A toy's drive unit hands its torque to a 4.8 mm cross axle with 1.8 mm arms, which a child pushes into this shaft from outside until it ends 16.2 mm from the unit's middle plane, the datum for all that follows. The shaft runs in a 3.65 mm closed tube from 7.8 to 11.5 mm and a 7.15 mm bush from 20.8 to 23.9 mm, where the case's face lies, and passes a 7.3 mm hole that runs from 15.35 mm to a wall's outer face at 17.7 mm. The tube widens to 3.95 mm at 14 mm, and from there in a cone to that hole. Between that wall and the bush, a gear grips it with two opposed 90° noses, whose tips reach in to a radius of 3.93 mm and must ride out at about 115 N mm. Two fingers of the gear, with a bore of 8.55 mm, centre it on the shaft. The axle goes in with 65 N, or 110 N from a rough hand, a gear on it pushes sideways with 14 N at 28 mm, and 200,000 shafts are needed a year.

The child's push and the sideways load shape this part, which I mould in acetal so that it runs in plain plastic bearings.

The outer journal is 7 mm across and holds a blind cross socket, 7.9 mm deep, with about 1.1 mm of wall outside the arms. The inner journal is a slim 3.5 mm stub. The two bearings lie 12.5 mm apart between their middles, so 14 N at 28 mm puts 14 × 18.15 / 12.5 = about 20 N on the bush.

Between the walls sits a cam of 4.2 mm radius with 12 notches, 0.27 mm deep, for the gear's noses. An even number lets both drop in together. The cam is also the thrust shoulder: it is wider than the 7.3 mm hole, and 110 N on that ring, less its notches, is about 9 MPa.

A thin core runs from the socket into the stub, so the root between them doesn't sink. The gate is on the stub's free end.

The part in FreeCAD (millimetres):

```python
"""Output shaft."""

import math
import FreeCAD as App
import Part
from FreeCAD import Vector

PITCH = 8
GAP = 0.1  # outer faces stand inside the grid
GRIP = 0.02  # interference of the axle in its socket, on the diameter: a thumb presses it home; the tools hold these faces to 0.005
PIN_CORE = 1.3  # diameter of the core in the stub, at its tip
DRAFT = 0.6
LEAN = math.tan(math.radians(DRAFT))
AXLE_D, AXLE_ARM = 4.8, 1.8
CASE_STUDS = 16, 6
CASE_Y = CASE_STUDS[1] * PITCH / 2 - GAP
TRANSFER_L = 2.9
END_PLAY = 0.1
CHAMFER = 0.3
COVER_Z = 20.8  # where the bush begins
TRANSFER_Z = COVER_Z - END_PLAY - TRANSFER_L / 2
JOURNAL_R = 3.5
STUB_R = 1.75
STUB_END, STUB_LAND, STUB_ROOT, JOURNAL_START, SOCKET_FLOOR = 8.2, 11.5, 14.2, 15.6, 16
CAM_R = 4.2
CAM_NOTCHES = 12
CLUTCH_LIFT = 0.27
CLUTCH_LEAF = 1


def turned(*profile):
    """A solid of revolution about z, from (radius, z) corners."""
    points = [Vector(r, 0, z) for r, z in profile]
    face = Part.Face(Part.makePolygon(points + points[:1]))
    return face.revolve(Vector(0, 0, 0), Vector(0, 0, 1), 360)


def cross(d, arm, z):
    """The outline of a cross axle at height z."""
    r, a = d / 2, arm / 2
    reach = math.sqrt(r**2 - a**2)
    x, y, base = Vector(1, 0, 0), Vector(0, 1, 0), Vector(0, 0, z)
    edges = []
    for out, side in ((x, y), (y, -x), (-x, -y), (-y, x)):
        start = base + out * reach - side * a
        end = base + out * reach + side * a
        corner = base + out * a + side * a
        edges += [
            Part.Arc(start, base + out * r, end).toShape(),
            Part.makeLine(end, corner),
            Part.makeLine(corner, base + out * a + side * reach),
        ]
    return Part.Wire(edges)


def cross_socket(start, end):
    """A seat for a cross axle along z, with a lead-in at its end."""
    seat = Part.Face(cross(AXLE_D - GRIP, AXLE_ARM, start)).extrude(Vector(0, 0, end - start - 0.5))
    tight = cross(AXLE_D - GRIP, AXLE_ARM, end - 0.5)
    wide = cross(AXLE_D + 0.3, AXLE_ARM + 0.4, end)
    return seat.fuse(Part.makeLoft([tight, wide], True, True))


def boss(r, floor, top):
    """A drafted post that has this radius at its top."""
    return turned((0, floor), (r + LEAN * abs(top - floor), floor), (r, top), (0, top))


def cam_notch(width):
    """A 90 degree wedge that points from +y into the cam's rim; it has this width at its tip."""
    tip, reach = CAM_R - CLUTCH_LIFT, CLUTCH_LIFT + CLUTCH_LEAF / 2
    return (-width / 2, tip), (width / 2, tip), (width / 2 + reach, tip + reach), (-width / 2 - reach, tip + reach)


def make_output_shaft():
    """A blind cross socket in its outer journal, a notched cam for the output gear, and a long stub as its inner journal."""
    shaft = turned((0, STUB_END), (STUB_R - CHAMFER, STUB_END), (STUB_R, STUB_END + CHAMFER), (STUB_R, STUB_ROOT), (JOURNAL_R, JOURNAL_START),
                   (JOURNAL_R, CASE_Y - CHAMFER), (JOURNAL_R - CHAMFER, CASE_Y), (0, CASE_Y))

    cam_z = TRANSFER_Z - TRANSFER_L / 2
    cam = Part.makeCylinder(CAM_R, TRANSFER_L, Vector(0, 0, cam_z))
    points = [Vector(x, y, cam_z) for x, y in cam_notch(0.25)]
    notch = Part.Face(Part.makePolygon(points + points[:1])).extrude(Vector(0, 0, TRANSFER_L))
    cam = cam.cut([notch.rotated(Vector(0, 0, 0), Vector(0, 0, 1), i * 360 / CAM_NOTCHES) for i in range(CAM_NOTCHES)])

    piece = shaft.fuse(cam).removeSplitter()
    piece = piece.cut(cross_socket(SOCKET_FLOOR, CASE_Y))
    return piece.cut(boss(PIN_CORE / 2, SOCKET_FLOOR, STUB_LAND))


result = make_output_shaft()
Part.show(result)
```
